We need a cover for the wearer's side of a powered elbow, to keep sleeve and skin away from moving parts. It turns with the forearm, through 135°.

Measure from the elbow axis and from the forearm neck's drive-side face, positive toward the wearer. The neck's hub is 40 mm across and 8 thick, with two M3 threads right through it, 16.5 mm from the axis at right angles to the neck. The neck leaves the hub 20 mm wide. It starts to bend 45° toward the wearer 39 mm out, with an inside radius of 12.

Two rubber buffers stand still while the cap turns: 16 mm across, 35 mm from the axis, reaching up to 8. The fixed mount's face lies at −1. With the arm set to its shortest, the end of the upper arm's bar stands 46 mm from the axis, from −1 to 7.

Expect knocks against steelwork, rain and sweat. Quantity: 80 a year.

The buffers sweep a circle of 43 mm radius, so the cap is a round dish, 90 mm across with a 1.3 mm wall, which clears them by 0.7 mm, and the end of the upper arm's bar by 1 mm. It is 14 mm deep and stops 1 mm short of the fixed mount. The outer edge is rounded to 6 mm, because it rubs on sleeves and meets steelwork.

It is printed in PA12 powder: tough, and free of tooling at 80 a year. The thin wall, the inner bosses and the side opening need no draft or slides.

Two bosses stand on the hub at the M3 threads. Each has a 3 mm floor under the screw head, and the head lies 1.35 mm below the surface. The neck leaves through an opening 22 mm wide and 10.2 deep. That is deeper than the neck's 8 mm, because at the rim the bend has already carried it 1.4 mm toward the wearer.

The model, in OpenSCAD:

```openscad
// Elbow cap.
// Covers the neck's hub, its screw heads and the two buffers. z points away from the wearer,
// and the neck's drive-side face lies at z = -7; the neck leaves along +x.

$fn = 192;
eps = 0.01;

LINK_Z = -7;
LINK_T = 8;
POD_WALL = 1.3;
NECK_T = LINK_T;
NECK_W = 20;
ELBOW_CAP_D = 90;
ELBOW_CAP_H = 14;
ELBOW_CAP_ROUND = 6;
CAP_SCREW_R = 16.5;
CLEARANCE = 3.4;  // M3
HEAD_D = 6.2;
BOSS_R = 4.75;

CAP_SCREWS = [90, 270];
ELBOW_CAP_Z = LINK_Z - NECK_T;
end = LINK_Z - ELBOW_CAP_H;

// A disc that stands on z = 0, with its lower edge rounded.
module rounded_disc(r, h, round) {
    rotate_extrude()
        hull() {
            square([r - round, h]);
            translate([0, round]) square([r, h - round]);
            translate([r - round, round]) circle(round);
        }
}

module at_screws() {
    for (angle = CAP_SCREWS)
        rotate([0, 0, angle]) translate([CAP_SCREW_R, 0, 0]) children();
}

module shell() {
    difference() {
        translate([0, 0, end])
            rounded_disc(ELBOW_CAP_D / 2, ELBOW_CAP_H, ELBOW_CAP_ROUND);
        translate([0, 0, end + POD_WALL])
            rounded_disc(ELBOW_CAP_D / 2 - POD_WALL, ELBOW_CAP_H - POD_WALL + eps, ELBOW_CAP_ROUND - POD_WALL);
        // the neck's way out
        translate([ELBOW_CAP_D / 2 - 10, -(NECK_W + 2) / 2, LINK_Z - NECK_T - 2.2])
            cube([20, NECK_W + 2, NECK_T + 2.2 + eps]);
    }
}

module elbow_cap() {
    difference() {
        union() {
            shell();
            at_screws()
                translate([0, 0, end + 0.5]) cylinder(r = BOSS_R, h = ELBOW_CAP_Z - end - 0.5);
        }
        at_screws() {
            // screw head
            translate([0, 0, end - eps]) cylinder(d = HEAD_D, h = ELBOW_CAP_Z - 3 - end + eps);
            // screw
            translate([0, 0, end - eps]) cylinder(d = CLEARANCE, h = ELBOW_CAP_Z - end + 2 * eps);
        }
    }
}

elbow_cap();
```
